Roller pressure on a wire feeder is set by turning a knob in seven steps over 180°. On the knob's stem, behind the plate, we need a piece that turns this into 16 mm of spring stretch and also limits how far the knob pulls out.

Zero is the rear end of the ball bush that guides the stem; the bush is 15 across.

- The stem is 7.99 across and ends at 12. It has a flat 0.5 deep, centred at 7.75, on the side away from the spring.
- With the knob home, pulling it must stop after 3.5.
- A return spring, 18 outside, surrounds the bush and presses this piece backward with about 10 N.
- The tension spring hooks on a shoulder screw with an M4 thread 8 long. It pulls across the stem with up to 80 N, 5.25 behind the screw's seat.

Torque on the stem reaches about 0.5 N m. 800 a year.

A plain disc with an off-centre hole does all three jobs, and it comes straight off the lathe. A spring stretch of 16 mm over half a turn needs a crank radius of 8 mm, so the M4 hole sits there. That leaves 2 mm of steel to the 8 mm bore, and a diameter of 26 leaves 3 mm outside.

The disc is 8.5 mm thick. It starts 3.5 mm behind the bush and ends flush with the stem. When the knob is pulled, its front face meets the bush and stops it. The same face seats the 18 mm return spring. The thickness also takes the full thread of the shoulder screw.

An M4 set screw from the rim, opposite the spring's hole, bears on the stem's flat and fixes the angle.

Free-cutting steel suits the turning, reaming and two tapped holes, and the load is light. The disc is blackened.

CAD program (CadQuery, mm):

```python
"""Pressure crank. It meets the bush when the knob is pulled.

z = 0 is its front face, 3.5 behind the bush's rear end; z points backward. CRANK_Y counts from the bush's front end.
"""

import cadquery as cq

EDGE = 0.5  # chamfer on the disc's two outer edges
BUSH_BORE = 8
PRESSURE_PULL = 3.5
BALL_BUSH = (8, 15, 24)
CRANK_D, CRANK_Y, CRANK_R = 26, (BALL_BUSH[2] + PRESSURE_PULL, 36), 8
SPRING_POST = (5, 12, 4, 8, 9, 4)  # shoulder and its length, thread and its length, head and its height


def size(ends):
    return abs(ends[1] - ends[0])


crank = (
    cq.Workplane("XY")
    .circle(CRANK_D / 2)
    .extrude(size(CRANK_Y))
    .faces("<Z or >Z")
    .edges()
    .chamfer(EDGE)
    .faces(">Z")
    .workplane(origin=(0, 0, 0))
    .hole(BUSH_BORE)
    .pushPoints([(CRANK_R, 0)])
    .hole(SPRING_POST[2])
)

cross_hole = (
    cq.Workplane("YZ", origin=(-CRANK_D / 2, 0, size(CRANK_Y) / 2))
    .circle(4 / 2)
    .extrude(CRANK_D / 2)
)

result = crank.cut(cross_hole)
```
